Several upright parts of a router stand on horizontal strut channels: the tool tower, a cable mast and a cable stay. One bracket should serve all of them, six a machine, 1,800 a year.

Datum is the corner where the upright's face meets the level of the channel's flat back. The channel is 41.3 mm wide. Its M10 bolt stands 41.1 mm from the corner, and the channel's surface ends at 61.75 mm. The upright takes M10 bolts at 35 and 80 mm above the corner.

Punched channel varies, so the distance to the bolt below must allow a millimetre each way. The heights above must not shift. The worst load is a stalled plunge, which pulls one bracket straight up with 580 N. Height is free up to 120 mm.

An L bent from 5 mm S235, laser cut and zinc plated, needs no tooling and takes its holes in the same cut. It is as wide as the channel, 41.3 mm.

The foot is 61.75 mm long and ends at the channel's edge. Its hole is a slot with a millimetre of play each way along the foot, which takes up the punching error. The leg is 105 mm high with two round 11 mm holes, since the heights must stay put.

The lift bends the foot about its bolt. With 580 N at 38.6 mm that is 22.4 N m, on a section of 30.3 x 5 mm beside the slot: 177 MPa, against a yield of 235. This assumes that the leg is free to tilt. The inside bend radius is 5 mm, equal to the thickness.

CAD program (build123d, mm):

```python
"""Tall angle."""

from typing import NamedTuple
from build123d import *

X = Vector(1, 0, 0)
Z = Vector(0, 0, 1)
PITCH = {4: 0.7, 5: 0.8, 6: 1, 8: 1.25, 10: 1.5, 12: 1}  # M12 is the fine thread, M12 x 1
CLEAR = {4: 4.5, 5: 5.5, 6: 6.6, 8: 9, 10: 11, 12: 12.5}


class Angle(NamedTuple):
    """An angle fitting, foot along x and leg along z. Holes: (from the heel, across, d, slot's play)."""
    foot: float
    leg: float
    width: float
    foot_holes: list
    leg_holes: list = []
    bores: list = []


STRUT = 41.3
HALF = STRUT / 2
SLOT_PITCH = 50.8
BENT = 5  # thickness of the sheet
BEND_R = 5
BAR_L = 6 * SLOT_PITCH
MEMBER_X = BAR_L / 2 - HALF
UPRIGHT_X = 70
TALL_BOLTS = (35, 80)
TALL_FOOT_BOLT = MEMBER_X - UPRIGHT_X - HALF
TALL_ANGLE = Angle(TALL_FOOT_BOLT + HALF, 105, STRUT, [(TALL_FOOT_BOLT, 0, CLEAR[10], 2)], [(s, 0, CLEAR[10], 0) for s in TALL_BOLTS])


def outline(corners, holes=(), plane=Plane.XY):
    """A polygon with rounded corners, less round holes (x, y, d) and slots along x (x, y, d, play)."""
    with BuildSketch() as sketch:
        Polygon(*[c[:2] for c in corners], align=None)
        for x, y, radius in (c for c in corners if len(c) == 3):
            fillet(sketch.vertices().sort_by_distance((x, y, 0))[0], radius)
        for x, y, d, *play in holes:
            with Locations((x, y)):
                if any(play):
                    SlotCenterToCenter(play[0], d, mode=Mode.SUBTRACT)
                else:
                    Circle(d / 2, mode=Mode.SUBTRACT)
    return plane * sketch.sketch


def core_depth(hole):
    """How deep the tap drill's full diameter goes."""
    return hole.depth + 1.6 * PITCH[hole.d]


def drill(bores):
    cutters = []
    for hole in bores:
        r = hole.d / 2
        side = [(hole.sink / 2, 0), (r, hole.sink / 2 - r)] if hole.sink else [(r, 0)]
        side += [(r, hole.depth), (0, hole.depth)]
        if hole.blind and hole.kind == "tap":
            core = r - PITCH[hole.d] / 2
            side[-1:] = [(core, hole.depth), (core, core_depth(hole)), (0, core_depth(hole) + 0.6 * core)]
        elif hole.blind:
            side[-1] = (0, hole.depth + 0.6 * r)
        section = outline([(0, 0)] + side, plane=Plane.XZ).face()
        cutters.append(Plane(hole.at, z_dir=hole.along) * Solid.revolve(section, 360, Axis.Z))
    if cutters:
        add(cutters, mode=Mode.SUBTRACT)


angle = TALL_ANGLE

with BuildPart() as piece:
    section = [(0, 0, BEND_R + BENT), (angle.foot, 0), (angle.foot, BENT), (BENT, BENT, BEND_R), (BENT, angle.leg), (0, angle.leg)]
    extrude(outline(section, plane=Plane.XZ), angle.width / 2, both=True)
    fillet(piece.edges().filter_by(Axis.Z).group_by(Axis.X)[-1] + piece.edges().filter_by(Axis.X).group_by(Axis.Z)[-1], 2)
    for plane, holes in ((Plane.XY, angle.foot_holes), (Plane((BENT, 0, 0), x_dir=Z, z_dir=-X), angle.leg_holes)):
        for along, across, d, play in holes:
            with BuildSketch(plane), Locations((along, across)):
                SlotCenterToCenter(play, d) if play else Circle(d / 2)
            extrude(amount=BENT, mode=Mode.SUBTRACT)
    drill(angle.bores)

result = piece.part
```
